- Job: the turning outer half of a hub-motor wheel for an indoor robot. It joins tyre, magnets and outboard bearing.
- Datum: the motor's middle on the axle, outboard positive.
- Tyre: 165 mm outside, 44 mm wide, centred on the datum. It is bonded on; its bore tapers from 140 mm inboard to 138.5 mm outboard.
- Magnet ring: 127.94 mm outside, 22 mm wide, centred on the datum, bonded in.
- Bearing 6002 (15 x 32 x 9 mm): from +8 to +17 mm. Its outer ring turns. The fixed axle ends at +17.
- Stator coils: reach +13.5 mm, between radii of 41 and 53 mm.
- Inboard cover: meets the hub at -22 mm with a 127.95 mm spigot, 3 mm deep, and has six M3 clearance holes on a 134 mm circle.
- Load: 120 N on the tyre, 12 N m peak, 139 rpm.
- Mop water reaches the outboard side.
- 6,000 a year.

Magnets and bearing must run true to each other, while the rest only has to be light and closed. At 6,000 a year I die-cast the hub in A380 and turn just the seats and the inboard face.

The 128 mm magnet bore stops at a shoulder at +11 mm, which places the ring along the axle. Glue is enough there: 12 N m at 64 mm radius is 188 N over 8,800 mm², or 0.02 MPa. The bearing seat is 31.98 mm, a press fit, because the outer ring turns under load.

The outboard face is one closed wall, so water finds no joint. Its web is 4 mm thick. Six ribs stand 3 mm proud of it and end at +15 mm, 1.5 mm clear of the coils. The outside has 1° of draft, which is also the tyre's taper.

At the open end the rim is 6 mm thick, enough for six M3 threads 7.5 mm deep.

CAD program (FreeCAD, mm):

```python
"""Wheel hub."""

import math
import FreeCAD as App
import Part
from FreeCAD import Vector

TYRE_W = 44
HUB_D = 140
HUB_BORE = 128
HUB_DRAFT = 1
HUB_BOLT_CIRCLE = 134
STATOR_W = 20
BEARING, BEARING_Z = (15, 32, 9), (-23, 8)  # 6002
BEARING_SEAT = 31.98
AXIS = Vector(0, 0, 1)


def tan(degrees):
    return math.tan(math.radians(degrees))


def circle_of(d, count, start=0):
    angles = [math.radians(start + 360 * k / count) for k in range(count)]
    return [(d / 2 * math.cos(a), d / 2 * math.sin(a)) for a in angles]


def outline(corners):
    """A face in the XZ plane from anticlockwise corners with their radii."""
    points, ends = [Vector(c[0], 0, c[1]) for c in corners], []
    for k, corner in enumerate(corners):
        tip = points[k]
        if len(corner) == 2:
            ends.append([tip])
            continue
        a = (tip - points[k - 1]).normalize()
        b = (points[(k + 1) % len(points)] - tip).normalize()
        turn, radius = a.getAngle(b), corner[2]
        reach, sag = radius * math.tan(turn / 2), radius * (1 / math.cos(turn / 2) - 1)
        ends.append([tip - a * reach, tip + (b - a).normalize() * sag, tip + b * reach])
    edges = []
    for k, end in enumerate(ends):
        edges.append(Part.LineSegment(ends[k - 1][-1], end[0]).toShape())
        if len(end) == 3:
            edges.append(Part.Arc(*end).toShape())
    return Part.Face(Part.Wire(edges))


def oblong(w, h, z=0, at=(0, 0), inset=0):
    """A rectangle at height z, drawn smaller by inset."""
    x, y = w / 2 - inset, h / 2 - inset
    corners = [(-x, -y), (x, -y), (x, y), (-x, y), (-x, -y)]
    return Part.makePolygon([Vector(at[0] + i, at[1] + j, z) for i, j in corners])


def holes(shape, points, d, start, end):
    """Cuts round holes, d across, from start up to end."""
    return shape.cut([Part.makeCylinder(d / 2, end - start, Vector(x, y, start)) for x, y in points])


def spin(profile):
    """Revolves (diameter, z) corners about z."""
    return outline([(p[0] / 2, *p[1:]) for p in profile]).revolve(Vector(0, 0, 0), AXIS, 360)


HUB_FACE = TYRE_W / 2
HUB_END_D = HUB_D - 2 * TYRE_W * tan(HUB_DRAFT)
HUB_BOLTS = circle_of(HUB_BOLT_CIRCLE, 6, 30)
MAGNET_W = STATOR_W + 2
HUB_SEAT = BEARING_Z[1] + BEARING[2]


def wheel_ribs(floor, height):
    """Six ribs between the bearing boss and the rim."""
    rib = Part.makeLoft([oblong(43.5, 2.6, floor + rise, (41.25, 0), abs(rise) * tan(5)) for rise in (0, height)], True, True)
    return [rib.rotated(Vector(0, 0, 0), AXIS, 60 * k) for k in range(6)]


def hub_casting():
    body = spin([(HUB_BORE - 1, -HUB_FACE - 0.5), (HUB_D + tan(HUB_DRAFT), -HUB_FACE - 0.5), (HUB_END_D, HUB_FACE, 3), (0, HUB_FACE), (0, 19), (25.6, 19, 0.8), (26, HUB_SEAT - 0.4),
                 (BEARING[1] - 1.6, HUB_SEAT - 0.4, 0.8), (BEARING[1] - 0.8, BEARING_Z[1]), (41, BEARING_Z[1]), (42, 18, 1.5), (HUB_BORE - 2.7, 18, 1.5)])
    return body.fuse(wheel_ribs(18.5, -3.5)).removeSplitter()


part = hub_casting()
part = part.cut(Part.makeBox(200, 200, 50 - HUB_FACE, Vector(-100, -100, -50)))
for d, mouth, floor in ((HUB_BORE, -HUB_FACE, MAGNET_W / 2), (BEARING_SEAT, BEARING_Z[1], HUB_SEAT)):
    part = part.cut(spin([(d - 10, mouth), (d + 1, mouth), (d, mouth + 0.5), (d, floor), (d - 10, floor)]))
part = holes(part, HUB_BOLTS, 3, -HUB_FACE, 7.5 - HUB_FACE)
part = holes(part, HUB_BOLTS, 2.5, -HUB_FACE, 9.5 - HUB_FACE)

result = part
Part.show(result)
```
